Ten gears a year, please, to tilt a small camera inside a dry glass dome.

The driving pinion has 20 teeth of module 0.5 and a 20° pressure angle, 25 mm from the tilt axis. The gear sits on the end of a 5 mm axle. From the gear's back face the axle runs on for 10 mm, and from 3 mm on it has a flat, 2 mm from its centre, on the side the camera looks to.

The gear also has to end the travel at 92° each way. It can use the edges of an upright plate, 22 mm wide and centred on the axis, that runs from the axis straight backwards. The plate's face is 2 mm behind the gear.

Torque at the gear is 0.5 N m, and 1 N m when stalled. The glass has an inner radius of 50 mm, centred 16 mm behind the axis; the gear's back face is 28 mm from the dome's middle.

Centre distance and pinion give 80 teeth, a 4:1 step and a 41 mm outside diameter. A 3 mm face is enough: stalled, the teeth carry 50 N and see about 77 MPa. It also keeps the tips some 2 mm from the glass.

C360 brass turns and hobs cleanly, and in a dry dome it needs no coating.

Two 3 mm pins, pressed into reamed holes, make the stops. At a radius of 15.5 mm they stay 2.4 mm inside the tooth roots. To meet the plate's edge a pin's centre must be 12.5 mm off the centre line, which is 126.25° from straight ahead; less 92° of travel, the holes go 34.25° either side of it. The edge pushes back square to the centre line, at a lever of only 9.2 mm from the axis, so stalled, a pin presses with 109 N.

A 12 mm hub fills the axle's remaining length. Its M3 set screw, 6.5 mm from the back face, bears on the flat and so sets the gear's angle to the camera.

The part in FreeCAD (millimetres):

```python
"""Tilt wheel."""

import math

import FreeCAD as App
import Part
from FreeCAD import Vector

DOWEL_D = 3
MODULE = 0.5
WHEEL_TEETH = 80
GEAR_WIDTH = 3
FORK_WIDTH = 22
TILT_STOP, TILT_PIN_R = 92, 15.5


def polar(r, angle):
    return Vector(r * math.cos(math.radians(angle)), r * math.sin(math.radians(angle)), 0)


WHEEL_SCREW = 6.5
BACKLASH = 0.04


def involute_teeth(teeth):
    """The outline of a spur gear of 20 degrees, with a tooth on +x."""
    pitch = MODULE * teeth / 2
    base, root, tip = pitch * math.cos(math.radians(20)), pitch - 1.25 * MODULE, pitch + MODULE
    roll = lambda r: math.sqrt(max(r / base, 1) ** 2 - 1)
    involute = lambda r: math.degrees(roll(r) - math.atan(roll(r)))
    half = lambda r: 90 / teeth - math.degrees(BACKLASH / 2 / pitch) + involute(pitch) - involute(r)
    radii = [root, pitch - MODULE / 2, pitch, pitch + MODULE / 2, tip]

    def spline(points):
        curve = Part.BSplineCurve()
        curve.interpolate(points)
        return curve.toShape()

    edges = []
    for k in range(teeth):
        mid = 360 * k / teeth
        edges.append(spline([polar(r, mid - half(r)) for r in radii]))
        edges.append(Part.Arc(polar(tip, mid - half(tip)), polar(tip, mid), polar(tip, mid + half(tip))).toShape())
        edges.append(spline([polar(r, mid + half(r)) for r in reversed(radii)]))
        edges.append(Part.Arc(polar(root, mid + half(root)), polar(root, mid + 180 / teeth), polar(root, mid + 360 / teeth - half(root))).toShape())
    return Part.Face(Part.Wire(edges))


def gear(teeth, bore, hub_d, length, holes):
    wheel = involute_teeth(teeth).extrude(Vector(0, 0, GEAR_WIDTH))
    hub = Part.makeCylinder(hub_d / 2, length - GEAR_WIDTH, Vector(0, 0, GEAR_WIDTH))
    wheel = wheel.fuse(hub)
    wheel = wheel.cut(Part.makeCylinder(bore / 2, length + 2, Vector(0, 0, -1)))
    for hole in holes:
        wheel = wheel.cut(hole)
    return wheel


WHEEL_HOLES = [Part.makeCylinder(3 / 2, 6, Vector(6.5, 0, WHEEL_SCREW), Vector(-1, 0, 0))]
TILT_PIN_ANGLE = 180 - math.degrees(math.asin((FORK_WIDTH + DOWEL_D) / 2 / TILT_PIN_R)) - TILT_STOP  # two pins in the wheel meet the fork's edges
TILT_PIN_HOLES = [
    Part.makeCylinder((DOWEL_D - 0.02) / 2, GEAR_WIDTH + 1, polar(TILT_PIN_R, s * TILT_PIN_ANGLE) + Vector(0, 0, -0.5))
    for s in (-1, 1)
]

result = gear(WHEEL_TEETH, 5, 12, 10, WHEEL_HOLES + TILT_PIN_HOLES)
Part.show(result)
```
